This is the front shell of a cleaning robot, the face that touches people and furniture. It moves 10 mm rearward when pushed, toward side covers whose outer faces are 500 mm apart. Take distances forward from those covers' front edges, and heights from the floor. A steel yoke carries the shell on four faces, 154 mm each side of the centre, 95 mm forward, 166 and 234 mm high, turned 17 degrees outward. A lidar scans just above 256 mm, and side brushes turn below 62 mm. Inside the foot runs a stiff plastic strip 3 mm thick, from 63 to 123 mm high, which is to show at the front. The nose may reach 140 mm forward. Impacts carry up to 3 J. The yearly number is 300.

The shell has to be light, smooth and the full width of the robot, and 300 a year won't carry an injection mould of that size. It is vacuum-formed from white ABS to a wall of 3 mm and trimmed on a router. The sheet thins as it is drawn: front, corners and sides measure 618 mm round over a width of 499 mm, so it must start at least 3 x 618 / 499 = 3.7 mm thick. The tool's top and bottom run back 120 mm and stretch it too. Sloped at 45 degrees, and 49,000 mm² each seen from above, they bring the stretch to (618 x 194 + 2 x 49,000 x 1.41) / (499 x 194 + 2 x 49,000) = 1.33, which takes 4.0 mm on average. Corners thin more than the average, so it starts as 5 mm sheet, and the first shell must be measured there: under 3 mm, the sheet has to be thicker still.

It is formed along the direction of travel, so its sides open rearward by 2 degrees to release. The front is crowned to a radius of 540 mm with 58 mm corners. The crown also brings the wall square to the yoke's turned faces, 9 mm ahead of them, which leaves room for bonded collars.

It stands from 62 to 256 mm high and ends 10.5 mm ahead of the side covers, so 0.5 mm is left at full travel. The top 6.5 mm turns inward and stiffens the upper edge below the scan. A crease at 150 mm sets the lower part back by 2.5 mm. At the front the shell is cut away below 103 mm, so the strip shows there and still laps 20 mm behind the edge for bonding.

The model, in build123d:

```python
"""Bumper. Forward is -y, and the side covers' front edges lie at y = -212; z is the height from the floor."""

import math
from build123d import *

SIDES = (1, -1)
WALL = 3
DRAFT = 2
HALF = 250
NOSE = -342
TOP = 600
SKIRT_Z = 62
STRIP_Z = 103
CREASE_Z = 150
DECK_Z = 256
SEAM_Y = -212
BUMPER_PLAN = dict(half=248.5, front=NOSE, crown=540, corner=58, lean=DRAFT)
BUMPER_STROKE, BUMPER_LIP, LIP_SLOPE, CREASE_STEP, CREASE_H = 10, 6.5, 30, 2.5, 12
BUMPER_END = SEAM_Y - BUMPER_STROKE - 0.5
STRIP_END = -250
STRIP_CORNER = 10


def rounded(points, plane=Plane.XY):
    """A polygon; a corner given as (u, v, r) is rounded."""
    with BuildSketch(plane) as sketch:
        Polygon(*[p[:2] for p in points], align=None)
        for u, v, *radius in points:
            if radius and radius[0]:
                fillet(sketch.vertices().sort_by_distance((u, v, 0))[0], radius[0])
    return sketch.sketch


def oblong(u, v, radius=0, plane=Plane.XY):
    return rounded([(u[0], v[0], radius), (u[1], v[0], radius), (u[1], v[1], radius), (u[0], v[1], radius)], plane)


def span(size, centre=0):
    return centre - size / 2, centre + size / 2


def plan(half, front, crown, corner, rear, tail=0, flat=0, lean=0, inset=0, z=0):
    """The robot's outline from above: a crowned front, round corners, and sides that open by lean."""
    angle = math.asin((half - corner) / math.hypot(crown - corner, flat)) - math.atan2(flat, crown - corner)
    x, y = (crown - inset) * math.sin(angle), front + crown - (crown - inset) * math.cos(angle)
    with BuildSketch(Plane.XY.offset(z)) as sketch:
        with BuildLine():
            ThreePointArc((-x, y), (0, front + inset), (x, y))
            for side in SIDES:
                start, way = Vector(side * x, y), Vector(side * math.cos(angle), math.sin(angle))
                if flat:
                    start = Line(start, start + way * flat) @ 1
                end = JernArc(start, way, corner - inset, side * (90 - lean - math.degrees(angle))) @ 1
                back = end.X + side * (rear - inset - end.Y) * math.tan(math.radians(lean))
                Line(end, (back, rear - inset))
            Line((back, rear - inset), (-back, rear - inset))
        make_face()
        if tail:
            fillet(sketch.vertices().group_by(Axis.Y)[-1], tail - inset)
    return sketch.sketch


def block(x, y, z, mode=Mode.ADD):
    with Locations(tuple((a + b) / 2 for a, b in (x, y, z))):
        Box(*(abs(b - a) for a, b in (x, y, z)), mode=mode)


def cut(sketch, depth, both=False):
    extrude(sketch, depth, both=both, mode=Mode.SUBTRACT)


def bumper_plan(z, inset=0, back=0, rear=BUMPER_END + 20, flat=0):
    return plan(**{**BUMPER_PLAN, "front": NOSE + back}, rear=rear + inset, flat=flat, inset=inset, z=z)


def bumper_skin(inset=0):
    """The solid of the bumper, drawn on past its trimmed edges: set back below the crease, and turned in at the top."""
    low, high = span(CREASE_H, CREASE_Z)
    lip = DECK_Z - BUMPER_LIP - inset * math.tan(math.radians(45 - LIP_SLOPE / 2))
    with BuildPart() as part:
        extrude(bumper_plan(low, inset, CREASE_STEP), SKIRT_Z - 12 - low)
        loft([bumper_plan(low, inset, CREASE_STEP), bumper_plan(high, inset)], ruled=True)
        extrude(bumper_plan(high, inset), lip - high)
        extrude(bumper_plan(lip, inset, rear=BUMPER_END + 40), BUMPER_LIP + 6, taper=90 - LIP_SLOPE)
        block(span(3 * HALF), (BUMPER_END + 12, 0), (0, TOP), Mode.SUBTRACT)
        fillet([e for e in part.edges().filter_by_position(Axis.Z, lip - 0.01, lip + 0.01) if e.center().Y < BUMPER_END + 11], WALL + 2 - inset)
    return part.part


with BuildPart() as part:
    add(bumper_skin())
    add(bumper_skin(WALL), mode=Mode.SUBTRACT)
    block(span(3 * HALF), (NOSE - 5, BUMPER_END), (SKIRT_Z, DECK_Z), Mode.INTERSECT)
    cut(oblong((NOSE - 30, STRIP_END), (SKIRT_Z - 30, STRIP_Z), STRIP_CORNER, Plane.YZ), HALF + 20, both=True)

result = part.part
```
